At the front of a barrow's bed, two parallel 25 mm square steel tubes end in open mouths that take sliding bars. Their facing walls are 490 mm apart, and this piece joins them near the mouths so that they keep their spacing. Boxes slide across it, so nothing may stand above the tubes' top faces; the next cross member starts 43 mm behind the mouths and lies wholly below the tubes. One edge of a heavy box can put 300 N on the middle of the piece, 600 N over a kerb. It lives in rain and mud, and 8,000 are needed a year.

The piece is a beam 490 mm long with 600 N at its middle: 600 x 490 / 4 = 73.5 N m. A 22 mm square tube with a 1 mm wall has a section modulus of 535 mm³, so it sees 137 MPa, and about 150 MPa where the vent hole weakens the lower wall. In S355 that leaves ample margin.

At 22 mm it is 3 mm shallower than the tubes it joins. It can therefore sit flush with their tops and still leave a ledge for the weld below.

Both ends are sawn square and MIG welded to the facing walls, which shuts the tube. A 3 mm hole in the middle of the bottom wall lets the hot air out during welding, and faces down so that water drains. Powder coat follows welding.

CAD program (FreeCAD, mm):

```python
"""Front tie."""

import FreeCAD as App
import Part
from FreeCAD import Vector

LARGE = 25
TUBE = 22
WALL = 1
CORNER = 2
VENT = 3
BED_WIDTH = 540
SIDE_Y = (BED_WIDTH - LARGE) / 2
INSIDE_Y = SIDE_Y - LARGE / 2

TIE_HOLES = [(INSIDE_Y, VENT)]


def rounded_bar(size, length, corner):
    bar = Part.makeBox(length, size, size, Vector(0, -size / 2, -size / 2))
    long_edges = [e for e in bar.Edges if e.BoundBox.XLength > length / 2]
    return bar.makeFillet(corner, long_edges)


length = 2 * INSIDE_Y

tube = rounded_bar(TUBE, length, CORNER).cut(
    rounded_bar(TUBE - 2 * WALL, length, CORNER - WALL)
)
for x, d in TIE_HOLES:
    tube = tube.cut(Part.makeCylinder(d / 2, TUBE, Vector(x, 0, 0), Vector(0, 0, -1)))

result = tube
Part.show(result)
```
